We clamp an arm cuff to the outside of a hollow aluminium bar, 25 mm wide with 2 mm walls, using two M6 hand screws from the opposite side. Tightening them straight across would squash the bar. I want a piece for each screw that takes the squeeze instead.

The near wall may be opened up to 16 mm; the far wall keeps a 6.6 mm hole, with the cuff's plate lying on its outside. That plate is 8 mm thick, tapped right through, and covered, so the screw must not come out beyond it. The screw is 35 mm long under a 12 mm collar. Expect about 1 kN of hand-tightened force, indoor use and frequent wiping. That makes 1,000 a year.

A plain tube through the near wall, standing on the inside of the far one, pinches only 2 mm of solid wall against the cuff plate. The hollow section is then out of the clamp altogether.

Length follows from the screw. At 26 mm the spacer stands 3 mm proud of the bar, and the screw enters the plate by 35 - 26 - 2 = 7 mm. A spacer flush with the bar, 23 mm long, would let it come out 2 mm beyond the plate.

The outside is 12 mm, matching the screw's collar, and the bore 6.6. That leaves 79 mm² of metal, so 1 kN is only 13 MPa and 6061 is ample. It is turned from bright bar, with small chamfers at both ends.

The part in CadQuery (millimetres):

```python
"""Cuff spacer."""

import cadquery as cq

CLEAR = {3: 3.4, 4: 4.5, 5: 5.5, 6: 6.6, 8: 8.5}

BAR_W = 25
BAR_WALL = 2
BAR_WASHER_T = 3
CUFF_SPACER_D, CUFF_SPACER_L = 12, BAR_W - BAR_WALL + BAR_WASHER_T  # the upper cuff's screws clamp through spacers

spacer = (
    cq.Workplane("XY")
    .circle(CUFF_SPACER_D / 2)
    .circle(CLEAR[6] / 2)
    .extrude(CUFF_SPACER_L)
    .faces("|Z")
    .edges()
    .chamfer(0.3)
)

result = spacer
```
